The last piece of a robot arm offers the standard tool face, ISO 9409-1-50-4-M6, and houses a small circuit board. With that face as datum, the arm's 75 mm collar meets it 24.5 mm up, with a centring lip 57.96 mm across and 1.5 mm long. Eight M3 screws on a 64 mm circle, the first at 22.5°, reach 5 mm into it. The board is 53 mm across, lies 13.5 mm up on three M2.5 screws on a 43 mm circle, the first at 60°, and has solder pins below. A push button and a socket, both with M8 x 0.5 threads, enter from the side at 45° and 135°, 18 mm up, and reach 9 mm inward. Tools weigh up to 6 kg, and the joint can apply 36 N m. Dust and oil from the tool side mustn't reach the board. 1,000 a year.

One side is fixed by the standard, the other has to be an electronics pocket, and a sealed floor must part them. I turn it from 6061 and tap it from both sides.

The face has the 63 mm rim, 4 mm high, and the 31.5 mm recess, 6 mm deep. Behind the recess 4 mm of solid floor remain. A 36 mm pocket, 3.5 mm deep, clears the pins under the board, and the board rests on the step round it. Above, the bore is 55 mm, which gives the board 1 mm all round.

The four M6 threads are 10 mm deep and stay blind: with drill point they end about 0.9 mm short of the board's seat, so nothing gets in along them. That sets the depth limit for drilling.

The wall is 10 mm thick, enough to hold the M8 x 0.5 threads of button and socket. Both lie midway between M3 screws.

The model, in build123d:

```python
"""Tool flange. The tool face lies at z = -40.5, z runs from it towards the arm, and +x points to its pin hole."""

import math
from dataclasses import dataclass
from build123d import *

FLANGE_REACH = 92
PITCH = {2.5: 0.45, 3: 0.5, 4: 0.7, 5: 0.8, 6: 1, 8: 1.25}
HEAD = {2.5: 4.5, 3: 5.5, 4: 7, 5: 8.5, 6: 10, 8: 13}
DRILL_POINT = 140
LEAD_IN = 0.4
FLANGE_WEB = 4
KEY_HOLE = {3: 3.3, 4: 4.2}
PLATE_RIM, CARRIER_WALL, CARRIER_FLOOR, CARRIER_PILOT, WAVE_HEIGHT = 2, 2, 4, 2, 1
HEAD_EAR = 1.5
BOARD = 1.6


@dataclass(eq=False)
class JointSize:
    name: str
    d: float  # housing
    wall: float
    neck_z: float
    seam_z: float  # the slanted rim, on the axis
    slant: float
    top: float
    blend: tuple  # neck to barrel: output side, cap side
    cap_corner: float
    cap_screws: tuple  # thread, count, circle; likewise below
    link_screws: tuple
    hub_screws: tuple
    cup_screws: tuple
    race_screws: tuple
    gear_screws: tuple
    pilot_d: float
    case_d: float
    race_d: float
    race_top: float
    gear: int
    cup_d: float
    spline_d: float
    spline_width: float
    gear_length: float
    ratio: int
    gear_bore: float  # the housing round the gear
    gear_dowel: tuple  # diameter, length
    bulkhead: float
    carrier_flange: float
    motor_d: float
    motor_length: float
    rotor_d: float
    bearing: tuple  # number, bore, outside, width
    seal: tuple  # outside, width
    tube_d: float
    tube_bore: float
    tube_bearing: tuple
    tube_seal: tuple
    brake_d: float
    brake_length: float
    pillar_circle: float
    board_d: float
    board_bore: float
    motor_socket: tuple
    link_angle: float  # of the first link screw
    carrier_screws: tuple  # count, angle of the first
    lead_slot: tuple  # angle, width
    wave: tuple  # strip, waves, free height
    retained: bool  # the gear's peak thrust is more than the wave spring's force
    board_pillar: float

    def __post_init__(s):
        s.r, s.bore = s.d / 2, s.d - 2 * s.wall
        _, s.shaft_d, s.bearing_d, s.bearing_width = s.bearing
        s.end_d = s.shaft_d - 1
        s.mouth_d, s.mouth_z = s.bore + 2, FLANGE_WEB + 3 * s.link_screws[0] + 0.5  # the link screws rise clear of their threads in it, and stay captive
        s.key_hole, s.key_notch = KEY_HOLE[s.link_screws[0]], s.link_screws[0] + 1
        s.tube_end_d = s.tube_bearing[1]
        s.hub_d = s.rotor_d + 2
        s.boss_d = s.cup_screws[2] + HEAD[s.cup_screws[0]] + 0.5
        s.spline_top = s.race_top - 1 + s.gear_length
        s.spline_z = s.spline_top - s.spline_width
        s.bulkhead_z = s.spline_top + PLATE_RIM
        s.carrier_z = s.bulkhead_z + s.bulkhead
        s.land_z, s.land_d = s.carrier_z + CARRIER_PILOT, s.bore - 1
        s.carrier_d, s.flange_top = s.motor_d + 2 * CARRIER_WALL, s.land_z + s.carrier_flange
        s.front_bearing_z = s.spline_top + 1.5 + s.seal[1]
        s.front_bearing_top = s.front_bearing_z + s.bearing_width
        s.stator_z = s.carrier_z + 1
        s.stator_top = s.stator_z + s.motor_length
        s.winding = round(s.motor_length / 5)
        s.rotor_z, s.rotor_top = s.stator_z + s.winding, s.stator_top - s.winding
        s.floor_z = s.stator_top + 0.5
        s.brake_z = s.floor_z + CARRIER_FLOOR
        s.lip_top = s.floor_z + s.bearing_width + WAVE_HEIGHT + 1
        s.brake_top = s.brake_z + s.brake_length
        s.head_d = s.shaft_d + 19
        s.board_z = s.brake_top + HEAD_EAR + s.board_pillar
        s.board_top = s.board_z + BOARD
        s.keyhole_x = s.board_d / 2 - round(0.3 * s.board_bore)
        s.lead_r, (s.lead_angle, s.lead_width) = s.motor_d / 2 - 4.5, s.lead_slot
        s.rim = Plane((0, 0, s.seam_z), x_dir=(cos(s.slant), 0, sin(s.slant)), z_dir=(-sin(s.slant), 0, cos(s.slant)))


def sin(angle):
    return math.sin(math.radians(angle))


def cos(angle):
    return math.cos(math.radians(angle))


def tan(angle):
    return math.tan(math.radians(angle))


SMALL = JointSize("Small", d=75, wall=3, neck_z=51.5, seam_z=84.5, slant=20, top=118, blend=(4.5, 6), cap_corner=5, cap_screws=(2.5, 3, 61),
                  link_screws=(3, 8, 64), hub_screws=(3, 8, 28), cup_screws=(3, 8, 20), race_screws=(3, 8, 49), gear_screws=(3, 8, 44),
                  pilot_d=55, case_d=57, race_d=38, race_top=14, gear=14, cup_d=35, spline_d=50, spline_width=6, gear_length=28.5, ratio=100,
                  gear_bore=65.5, gear_dowel=(3, 16), bulkhead=5, carrier_flange=4, motor_d=50, motor_length=16, rotor_d=30, bearing=(6803, 17, 26, 5), seal=(23, 3),
                  tube_d=11, tube_bore=8.5, tube_bearing=(6700, 10, 15, 4), tube_seal=(17, 4),
                  brake_d=54, brake_length=11, pillar_circle=46, board_d=58, board_bore=9, motor_socket=(-4, -20.5),
                  link_angle=22.5, carrier_screws=(4, 45), lead_slot=(265, 6), wave=(0.4, 3, 1.8), retained=False, board_pillar=10)
TOOL_FACE = SMALL.neck_z - FLANGE_REACH
LIGHT_BOTTOM = -16
ISO_RIM, ISO_RECESS, ISO_CIRCLE, ISO_THREAD, ISO_PIN = 63, 31.5, 50, 6, 6  # ISO 9409-1-50-4-M6
TOOL_BOARD_Z = -27
TOOL_BOARD_CIRCLE = 43
TOOL_POCKET = 36
COLLAR_PILOT = 58
COLLAR_REACH = 1.5
PAD_LENGTH = 30
PAD_WIDTH = 15
PORT_Z = PAD_WIDTH / 2 - PAD_LENGTH
KEY_ANGLE = 45
TOOL_SOCKET_ANGLE = 135
PORT_THREAD = 8
PORT_PITCH = 0.5


def polar(radius, angle):
    return radius * cos(angle), radius * sin(angle)


def circle_of(count, diameter, start=None):
    """Evenly spaced places; the first lies half a step from +x unless start says otherwise."""
    start = 180 / count if start is None else start
    return [polar(diameter / 2, start + 360 * k / count) for k in range(count)]


def above(z):
    return Plane.XY.offset(z)


def below(z):
    return Plane((0, 0, z), x_dir=(1, 0, 0), z_dir=(0, 0, -1))


def radial(radius, angle, z):
    return Plane((*polar(radius, angle), z), x_dir=(0, 0, 1), z_dir=(*polar(1, angle), 0))


@dataclass
class Holes:
    """Like holes in one face, whose normal points out of the metal. kind: drill, tap, ream or flat (a flat floor)."""
    face: Plane
    spots: list
    d: float
    depth: float
    kind: str = "drill"
    through: bool = False
    counterbore: tuple = None
    countersink: float = 0
    fine: float = 0

    def __post_init__(self):
        self.pitch = (self.fine or PITCH[self.d]) if self.kind == "tap" else 0
        self.core = round(self.d - 0.2, 1) if self.kind == "ream" else round(self.d - self.pitch, 2)
        self.drilled = self.depth + (0 if self.through else {"tap": 1.6 * self.pitch, "ream": 0.6}.get(self.kind, 0))
        self.point = 0 if self.kind == "flat" else self.core / 2 / tan(DRILL_POINT / 2)
        self.mouths = [self.face.from_local_coords(spot) for spot in self.spots]


def tapped(face, spots, thread, engaged):
    return Holes(face, spots, thread, engaged + 1.6 * PITCH[thread], "tap")


def half_section(points):
    """A sketch in XZ through (radius, z); a third number is the radius of the arc that ends there, positive if clockwise."""
    with BuildSketch(Plane.XZ) as sketch:
        with BuildLine():
            for a, b in zip(points, points[1:] + points[:1]):
                if len(b) == 3:
                    RadiusArc(a[:2], b[:2], b[2])
                elif math.dist(a[:2], b) > 1e-6:
                    Line(a[:2], b)
        make_face()
    return sketch.sketch


def steps(z, *lands):
    """Corners of a stepped round face that starts at z; each land is (diameter, the z where it ends)."""
    corners = []
    for d, end in lands:
        corners += [(d / 2, z), (d / 2, end)]
        z = end
    return corners


def contour(outside, inside, lead_in=LEAD_IN):
    """The half section of a round piece, with a lead-in on each square outer corner."""
    corners, result = outside + inside[::-1], []
    for a, b, c in zip(corners[-1:] + corners, corners, corners[1:] + corners[:1]):
        u, v = Vector(*b[:2]) - Vector(*a[:2]), Vector(*c[:2]) - Vector(*b[:2])
        size = min(lead_in, round(0.4 * u.length, 1), round(0.4 * v.length, 1))
        if size > 0.1 and b[0] > 0 and u.cross(v).Z > 0 and abs(u.dot(v)) < 1e-6:
            result += [tuple(Vector(*b) + way.normalized() * size)[:2] for way in (-u, v)]
        else:
            result.append(b)
    return result


def hole_shape(holes):
    side = [(holes.d / 2, 0)]
    if holes.counterbore:
        side = steps(0, (holes.counterbore[0], -holes.counterbore[1])) + [(holes.d / 2, -holes.counterbore[1])]
    if holes.countersink:
        mouth = side[0][0]
        side[:1] = [(holes.countersink / 2, 0), (mouth, mouth - holes.countersink / 2)]
    side.append((holes.d / 2, -holes.depth))
    if holes.drilled > holes.depth:
        side += steps(-holes.depth, (holes.core, -holes.drilled))
    with BuildPart() as hole:
        revolve(half_section([(0, 0), *side, (0, -holes.drilled - (0 if holes.through else holes.point))]), Axis.Z)
    return hole.part


def drill(groups):
    """Cuts the holes into the part that is being built."""
    for holes in groups:
        shape = hole_shape(holes)
        add([holes.face.location * Pos(*spot) * shape for spot in holes.spots], mode=Mode.SUBTRACT)


def tool_flange_section():
    outside = steps(TOOL_FACE, (ISO_RIM, TOOL_FACE + 4), (SMALL.d, LIGHT_BOTTOM))
    inside = steps(TOOL_FACE, (ISO_RECESS, TOOL_FACE + 6), (0, TOOL_BOARD_Z - 3.5), (TOOL_POCKET, TOOL_BOARD_Z), (SMALL.pilot_d, LIGHT_BOTTOM - COLLAR_REACH - 0.2), (COLLAR_PILOT, LIGHT_BOTTOM))
    return contour(outside, inside, 0.6)


KEY_PORT, SOCKET_PORT = (radial(SMALL.r, angle, PORT_Z) for angle in (KEY_ANGLE, TOOL_SOCKET_ANGLE))


def tool_flange_holes():
    thread, count, circle = SMALL.link_screws
    return [tapped(above(LIGHT_BOTTOM), circle_of(count, circle), thread, 5), tapped(above(TOOL_BOARD_Z), circle_of(3, TOOL_BOARD_CIRCLE), 2.5, 4.5),
            tapped(below(TOOL_FACE), circle_of(4, ISO_CIRCLE), ISO_THREAD, 8.5), Holes(below(TOOL_FACE), [(ISO_CIRCLE / 2, 0)], ISO_PIN, 6, "ream"),
            *(Holes(port, [(0, 0)], PORT_THREAD, SMALL.r - SMALL.pilot_d / 2 + 0.5, "tap", through=True, fine=PORT_PITCH) for port in (KEY_PORT, SOCKET_PORT))]


with BuildPart() as flange:
    revolve(half_section(tool_flange_section()), Axis.Z)
    drill(tool_flange_holes())

result = flange.part
```
